Under a rotator's ceiling plate, this frame carries the bearing unit and drive. Origin: turning axis, at the bearing flange's seat; x toward the motor, z up.

- Bearing unit: 92 mm body hanging through, 118 mm flange, four M6 at radius 53, 45 degrees off x.
- Ceiling plate: z = 95, four M5 at (±40, ±91).
- Motor plate on the seat's level: M5 at x = 81.7 and 111.7, y = ±42. Motor bosses pass through x 69 to 123, y ±27.
- Stop: M5 at (-68, ±18). Switches: M4 at x = -80 and -89, y = ±14.5, adjustable 1 mm along x.
- On a face toward +y, as (x, z): circuit bracket M4 (-30, 31), (-30, 71); lanyard M4 (24, 20); sensor M4 (6, 62.5), (22, 62.5), adjustable 1 mm in height; 16 mm grommet (-54, 48).
- Threads: in this frame for motor plate, circuit bracket and lanyard; the other neighbours have their own.
- A cam sweeps radius 71.
- Load 1,200 N, 50 mm off axis.
- 300 yearly.

The bearing seat hangs 95 mm below the ceiling plate, and most neighbours fix to a floor or to one side. A hat of folded sheet gives all those faces in one piece: a floor, two legs and two outward feet. It is cut by laser from 3 mm S355 and zinc plated after folding.

The legs' inner faces stand 75 mm from the axis, 4 mm clear of the cam. The bearing flange rests on the floor round a 92.6 mm hole, so the load presses on sheet and does not hang on screws.

At the worst foot the load is 600 + 1,200 × 50 / 182 = 930 N. It acts 14.5 mm from the leg's middle over a foot 112 mm wide: 930 × 14.5 / 168 = 80 MPa. The same moment runs down the leg, and toward -y two windows leave only 77.5 mm of it: 930 × 14.5 / 116 = 116 MPa, a third of the 355 MPa at which S355 yields.

The legs taper from the long floor to the shorter feet and have 44 mm windows. Slots give switches and sensor their adjustment. Clinch nuts, four M5 and three M4, are pressed in after plating and take the screws of motor plate, circuit bracket and lanyard.

The model, in build123d:

```python
"""Chassis. A hat of sheet; z = 0 is the top of its floor."""

import math
from build123d import *

HEIGHT = 250
FACE_Z = 7  # the load face; this and every other _Z is a height above the rotator's lowest point
TOP_Z = FACE_Z + HEIGHT
THICK = 3
CLEARANCE = {2: 2.4, 3: 3.4, 4: 4.5, 5: 5.5, 6: 6.6}
CLINCH_HOLE = {3: 4.2, 4: 5.4, 5: 6.4}
PLATE_T = 5
PLATE_Z = TOP_Z - PLATE_T
BEARING_W = 16
BEARING_SPAN = 55
HOUSING_Z = 86.5
HOUSING_D = 92
LIP_L = 9.5
HOUSING_L = LIP_L + BEARING_SPAN + BEARING_W
HOUSING_FLANGE_T = 10
HOUSING_HOLE_R = 53
CAP_Z = HOUSING_Z + HOUSING_L
FLOOR_Z = CAP_Z - HOUSING_FLANGE_T  # top of the chassis floor
BELT_PITCH = 5
BELT_L = 425
SPINDLE_TEETH, MOTOR_TEETH = 72, 18
FACE_W = 17
SPINDLE_PITCH_D, MOTOR_PITCH_D = (teeth * BELT_PITCH / math.pi for teeth in (SPINDLE_TEETH, MOTOR_TEETH))
FREE_BELT = BELT_L - math.pi * (SPINDLE_PITCH_D + MOTOR_PITCH_D) / 2
CENTRES = round((FREE_BELT + math.sqrt(FREE_BELT**2 - 2 * (SPINDLE_PITCH_D - MOTOR_PITCH_D) ** 2)) / 4, 1)
HUB_L = 7
DISC_Z = CAP_Z + HUB_L
TEETH_Z = DISC_Z + THICK
RING_T = 2
BLOCK_SCREW = (68, 18)
SLIDER_HOLES = 9
SWITCH_SETTING = 2
SWITCH_R, SWITCH_SIDE = 84.5, 14.5  # middle of each switch's two holes
CHASSIS_BACK, LEG_FRONT, TONGUE, TONGUE_W = -98, 118, 136, 100
LEG_IN, FOOT_OUT, FOOT_HALF = 75, 100, 56
LEG_H = PLATE_Z - FLOOR_Z
FOOT_SCREW = (40, 91)
LEG_WINDOW_D, LEG_WINDOW_AT = 44, (54, 42)
GROMMET_HOLE, GROMMET_AT = 16, (-54, 48)
BRACKET_SCREW_X, BRACKET_SCREW_H, LANYARD_AT = -30, (31, 71), (24, 20)  # on the leg toward +y
MOTOR_WINDOW = (56, 62, 8)  # length, width, corner
MOTOR_WINDOW_X = CENTRES + 6
TENSION_SLOTS = [(x, y) for x in (-8, 22) for y in (-42, 42)]
HEAD_T = 7
AIR_GAP = 0.5
HEAD_TOP_Z = TEETH_Z + FACE_W + RING_T + AIR_GAP + HEAD_T
READER_SCREW_X, READER_SCREW_H, READER_TRAVEL = (6, 22), 16, 2
FROM_CORNER = (Align.MIN, Align.MIN)


def polar(radius, azimuth):
    return radius * math.cos(math.radians(azimuth)), radius * math.sin(math.radians(azimuth))


def bend_section(plane, centre, t, quadrant):
    """A quarter bend of sheet t about its centre; quadrant is the angle at which it starts."""
    with BuildSketch(plane) as section:
        with Locations(Location(centre, quadrant)):
            Circle(2 * t)
            Circle(t, mode=Mode.SUBTRACT)
            Rectangle(2 * t, 2 * t, align=FROM_CORNER, mode=Mode.INTERSECT)
    return section.sketch


FOOT_SCREWS = [(sx * FOOT_SCREW[0], sy * FOOT_SCREW[1]) for sx in (-1, 1) for sy in (-1, 1)]
HOUSING_SCREWS = [polar(HOUSING_HOLE_R, 45 + 90 * k) for k in range(4)]
BLOCK_SCREWS = [(-BLOCK_SCREW[0], side * BLOCK_SCREW[1]) for side in (-1, 1)]
SLIDERS = [(-SWITCH_R, side * SWITCH_SIDE) for side in (-1, 1)]
LEG_NUTS = [*[(BRACKET_SCREW_X, h) for h in BRACKET_SCREW_H], LANYARD_AT]

floor_half, foot_root, leg_top = LEG_IN - THICK, LEG_IN + 2 * THICK, LEG_H - 2 * THICK
with BuildPart() as chassis:
    with BuildSketch():
        half = [(CHASSIS_BACK, floor_half), (LEG_FRONT, floor_half), (TONGUE, TONGUE_W / 2)]
        Polygon(*[(x, -y) for x, y in half], *half[::-1], align=None)
        Circle(HOUSING_D / 2 + 0.3, mode=Mode.SUBTRACT)
        with Locations((MOTOR_WINDOW_X, 0)):
            RectangleRounded(*MOTOR_WINDOW, mode=Mode.SUBTRACT)
        with Locations(*SLIDERS):
            SlotCenterToCenter(SLIDER_HOLES + SWITCH_SETTING, CLEARANCE[4], mode=Mode.SUBTRACT)
        for size, places in ((CLEARANCE[6], HOUSING_SCREWS), (CLEARANCE[5], BLOCK_SCREWS), (CLINCH_HOLE[5], [(CENTRES + x, y) for x, y in TENSION_SLOTS])):
            with Locations(*places):
                Circle(size / 2, mode=Mode.SUBTRACT)
    extrude(amount=-THICK)
    for side in (-1, 1):
        extrude(bend_section(Plane.YZ.offset(CHASSIS_BACK), (side * floor_half, THICK), THICK, 225 + 45 * side), amount=LEG_FRONT - CHASSIS_BACK)
        with BuildSketch(Plane.XZ.offset(-side * LEG_IN)):
            Polygon((CHASSIS_BACK, THICK), (LEG_FRONT, THICK), (LEG_FRONT, 6 * THICK), (FOOT_HALF, leg_top - 4 * THICK), (FOOT_HALF, leg_top),
                    (-FOOT_HALF, leg_top), (-FOOT_HALF, leg_top - 4 * THICK), (CHASSIS_BACK, 6 * THICK), align=None)
            with Locations(LEG_WINDOW_AT):
                Circle(LEG_WINDOW_D / 2, mode=Mode.SUBTRACT)
            if side > 0:
                with Locations(GROMMET_AT):
                    Circle(GROMMET_HOLE / 2, mode=Mode.SUBTRACT)
                with Locations(*LEG_NUTS):
                    Circle(CLINCH_HOLE[4] / 2, mode=Mode.SUBTRACT)
                with Locations(*[(x, HEAD_TOP_Z + READER_SCREW_H - FLOOR_Z) for x in READER_SCREW_X]):
                    SlotCenterToCenter(READER_TRAVEL, CLEARANCE[4], rotation=90, mode=Mode.SUBTRACT)
            else:
                with Locations((-LEG_WINDOW_AT[0] / 2, LEG_WINDOW_AT[1])):
                    Circle(LEG_WINDOW_D / 2, mode=Mode.SUBTRACT)
        extrude(amount=-side * THICK)
        extrude(bend_section(Plane.YZ.offset(-FOOT_HALF), (side * foot_root, leg_top), THICK, 45 + 45 * side), amount=2 * FOOT_HALF)
        with BuildSketch(Plane.XY.offset(LEG_H)) as foot:
            with Locations((0, side * (foot_root + FOOT_OUT) / 2)):
                Rectangle(2 * FOOT_HALF, FOOT_OUT - foot_root)
            fillet(foot.vertices().group_by(Axis.Y)[-1 if side > 0 else 0], 5)
            with Locations(*FOOT_SCREWS):
                Circle(CLEARANCE[5] / 2, mode=Mode.SUBTRACT)
        extrude(amount=-THICK)

result = chassis.part
```
